- Lifts one corner of a 16 g toy quadcopter, turning clockwise seen from above: 0.04 N in hover at about 22,500 rpm.
- Datum: the motor's front face, z up along its axis.
- Shaft: 0.8 mm diameter, plain, ending at z 4.5 mm. A fixed nose, 2.2 mm across, reaches z 0.5 mm.
- Motor torque: 0.2 mN m rated, 0.59 mN m at stall.
- Collar round the shaft: 4 mm hole, top at z 1.2 mm.
- Neighbouring axes are 36 mm away, with equal propellers at the same height.
- The craft's crown rises to z 3.7 mm; nothing may stand above z 9.2 mm.
- It hits walls and carpets, and must push on and pull off by hand.
- 400,000 a year, in a bright colour without paint.

A part that hits furniture at speed needs a tough plastic, so this is PA6, moulded in colour as one piece.

The diameter is 34 mm, which leaves 2 mm between neighbouring discs. Two blades twist from 30° at the root to 18° at the tip, and are widest, 4.9 mm in plan, at 11 mm radius. The section is arched by 6 % for lift. It is 0.65 mm thick at the crest from 8 to 15 mm radius so that it fills; a thinner blade would drag less.

The hub starts 0.3 mm above the motor's nose and is about 3 mm across there, so it clears the collar by 0.5 mm. Its bore is 3.7 mm deep, and the shaft's end stops on its floor. Three flats on a 0.76 mm circle grip the shaft, which at stall must resist 0.59/0.4 = 1.5 N at its surface. The blades sit 5.5 mm up the hub, above the crown. Grip and thrust are to be tested.

The model, in CadQuery:

```python
"""Propeller CW; z = 0 is the lower end of the hub, 0.8 mm above the motor's front face."""

import math
import cadquery as cq

DRAFT = 1.5
MOTOR_L = 14
SHAFT_D, SHAFT_L = 0.8, 4.5
NOSE_H = 0.5
MOTOR_FOOT = 1.8
MOTOR_FACE = MOTOR_FOOT + MOTOR_L
PROP_D = 34
HUB_D, HUB_H, HUB_Z = 3.2, 8.2, MOTOR_FACE + NOSE_H + 0.3
BORE_D, BORE_GRIP = SHAFT_D + 0.1, SHAFT_D - 0.04
BORE_L = MOTOR_FACE + SHAFT_L - HUB_Z
BLADE_Z = 5.5
BLADE_CAMBER, BLADE_NOSE, BLADE_TAIL = 0.06, 0.4, 0.3  # an arched section: rise over width, and its two edges
BLADE = (  # radius, width in plan, pitch angle, and thickness, which is the least that fills in nylon
    (0.6, 2.5, 30, 0.9), (2.5, 3.1, 29, 0.8), (5, 4.1, 27, 0.7), (8, 4.8, 24, 0.65), (11, 4.9, 22, 0.65),
    (13.5, 4.4, 20, 0.65), (15.3, 3.4, 19, 0.65), (16.4, 2.3, 18, 0.55), (PROP_D / 2, 0.8, 18, 0.4))


def lean(height, angle=DRAFT):
    """How far a drafted wall moves over that height."""
    return height * math.tan(math.radians(angle))


def mean_line(width, angle, hand):
    """Leading edge, crest and trailing edge of a blade's section; the leading edge is the high one."""
    rise = width / 2 * math.tan(math.radians(angle))
    return (-hand * width / 2, BLADE_Z + rise), (0, BLADE_Z + BLADE_CAMBER * width), (hand * width / 2, BLADE_Z - rise)


def blade_section(radius, width, angle, thickness, hand):
    """A thin arched aerofoil, hollow underneath."""
    top, under = ([(y, z + way * t / 2) for (y, z), t in zip(mean_line(width, angle, hand), (BLADE_NOSE, thickness, BLADE_TAIL))]
                  for way in (1, -1))
    return (
        cq.Workplane("YZ", origin=(radius, 0, 0))
        .moveTo(*top[0])
        .threePointArc(top[1], top[2])
        .lineTo(*under[2])
        .threePointArc(under[1], under[0])
        .close()
        .val()
    )


hand = 1

blade = cq.Workplane(obj=cq.Solid.makeLoft([blade_section(*row, hand) for row in BLADE]))
band = (BLADE_Z - 1.1, BLADE_Z + 1.1)
hub = (
    cq.Sketch()
    .polygon([(0, 0), (HUB_D / 2 - lean(band[0]), 0), (HUB_D / 2, band[0]), (HUB_D / 2, band[1]),
              (HUB_D / 2 - 0.1, HUB_H), (0, HUB_H), (0, 0)])
    .vertices(">XY")
    .fillet(1)
)
# the shaft's end stops on the floor of the bore
bore = (
    cq.Workplane("XY")
    .circle(BORE_D / 2)
    .extrude(BORE_L)
    .intersect(cq.Workplane("XY").polygon(3, 2 * BORE_GRIP).extrude(BORE_L))
)
prop = (
    cq.Workplane("YZ")
    .placeSketch(hub)
    .revolve(360, (0, 0, 0), (0, 1, 0))
    .union(blade)
    .union(blade.rotate((0, 0, 0), (0, 0, 1), 180))
    .cut(bore)
    .cut(cq.Workplane(obj=cq.Solid.makeCone(BORE_D / 2 + 0.15, BORE_GRIP / 2 - 0.05, 0.4)))
)

result = prop
```
